- Core of a 508 mm Mecanum wheel: joins two side plates to the driven shaft.
- Datum: the wheel's middle plane and axis; outward is positive.
- Shaft: a 124 mm flange with its face at +73 mm, a 59.95 mm pilot beyond it, and eight M12 threads on a 100 mm circle.
- A fixed 124 mm bearing housing reaches in from the inner side to +41 mm.
- Side plates seat at ±93 mm and overlap the part by 3 mm with 180 mm registers. Each has a 130 mm bore, eight 11 mm holes on a 156 mm circle, and an 8 mm pin midway between two of them; 26 mm lies under each screw head.
- The rollers turn outside a radius of 142 mm.
- Loads: 22 kN from the floor and 1400 N·m at peak.
- Four per truck, so 120 a year.

The bearing housing has to stand inside the wheel, so the part is a cup: 186 mm long, with a 130 mm bore and a 20 mm web at the outer end. The housing runs inside with 3 mm of air all round.

I turn it from 7075-T6 bar. The wall is 25 mm thick, which leaves about 7 mm outside each M10 thread. Those threads are 22 mm deep, because aluminium needs the length; an M10 x 45 screw engages 19 mm.

The web has a 60 mm bore on the shaft's pilot and eight 13.5 mm holes. Peak torque asks 1400 / 0.05 / 8 = 3.5 kN of each bolt, which friction between web and flange carries.

The outside is 179.86 mm, so the plates slide on with 0.14 mm of play. A reamed hole of 7.98 mm in each end holds its pin by a press fit and sets the plate's angle. The drum is anodised.

The part in build123d (millimetres):

```python
"""Wheel drum."""

import math
from build123d import *

PLATE_BORE = 130
PLATE_PCD = 156
HUB_PCD = 100
DOWEL, DOWEL_FIT, DOWEL_ANGLE = (8, 20), 0.02, 22.5  # clocks each plate on the drum, midway between two screws
DRUM_D, DRUM_HALF, DRUM_WEB, PILOT_D = 180, 93, 20, 60
DRUM_PLAY = 0.14  # in the plates' registers
Z = Vector(0, 0, 1)
CUT = Mode.SUBTRACT
STANDING = (Align.CENTER, Align.CENTER, Align.MIN)
PITCH = {3: 0.5, 4: 0.7, 5: 0.8, 6: 1, 8: 1.25, 10: 1.5, 12: 1.75, 16: 2, 24: 3}  # ISO coarse threads
CLEAR = {3: 3.4, 4: 4.5, 5: 5.5, 6: 6.6, 8: 9, 10: 11, 12: 13.5, 16: 17.5, 24: 26}  # ISO 273 medium


def facing(at, way):
    """A place whose Z points along way."""
    return Plane(Vector(at), z_dir=Vector(way)).location


def ring(diameter, count, start=0):
    turns = [math.radians(start + 360 * k / count) for k in range(count)]
    return [(diameter / 2 * math.cos(a), diameter / 2 * math.sin(a)) for a in turns]


def rods(diameter, starts, way, length, mode=Mode.ADD):
    with Locations(*[facing(start, way) for start in starts]):
        Cylinder(diameter / 2, length, align=STANDING, mode=mode)


def drill(diameter, mouths, way, depth):
    rods(diameter, mouths, way, depth, CUT)


def tap_blind(size, mouths, way, depth):
    """A tapped hole, with the tap drill three pitches deeper and its 118 degree point."""
    core, floor = size - PITCH[size], depth + 3 * PITCH[size]
    drill(size, mouths, way, depth)
    drill(core, mouths, way, floor)
    with Locations(*[facing(Vector(mouth) + way * floor, way) for mouth in mouths]):
        Cone(core / 2, 0, 0.3 * core, align=STANDING, mode=CUT)


def turned(*profile):
    """A solid of revolution about Z from (diameter, z) corners."""
    with BuildSketch(Plane.XZ) as section:
        Polygon(*[(d / 2, z) for d, z in profile], align=None)
    revolve(section.sketch, Axis.Z)


DOWEL_DEEP = DOWEL[1] / 2 + 2


def dowel_hole(diameter, angle, z, way):
    """Reamed, with the drill's point beyond."""
    mouth = Vector(*ring(PLATE_PCD, 1, angle)[0], z)
    drill(diameter, [mouth], way, DOWEL_DEEP)
    with Locations(facing(mouth + way * DOWEL_DEEP, way)):
        Cone(diameter / 2, 0, 0.3 * diameter, align=STANDING, mode=CUT)


web, outside = DRUM_HALF - DRUM_WEB, DRUM_D - DRUM_PLAY
with BuildPart() as drum:
    turned((PILOT_D, DRUM_HALF), (outside - 2, DRUM_HALF), (outside, DRUM_HALF - 1), (outside, 1 - DRUM_HALF), (outside - 2, -DRUM_HALF),
           (PLATE_BORE + 2, -DRUM_HALF), (PLATE_BORE, 1 - DRUM_HALF), (PLATE_BORE, web), (PILOT_D + 2, web), (PILOT_D, web + 1))
    drill(CLEAR[12], [(x, y, web) for x, y in ring(HUB_PCD, 8)], Z, DRUM_WEB)
    for end in (-1, 1):
        tap_blind(10, [(x, y, end * DRUM_HALF) for x, y in ring(PLATE_PCD, 8)], Z * -end, 22)
        dowel_hole(DOWEL[0] - DOWEL_FIT, DOWEL_ANGLE, end * DRUM_HALF, Z * -end)

result = drum.part
```
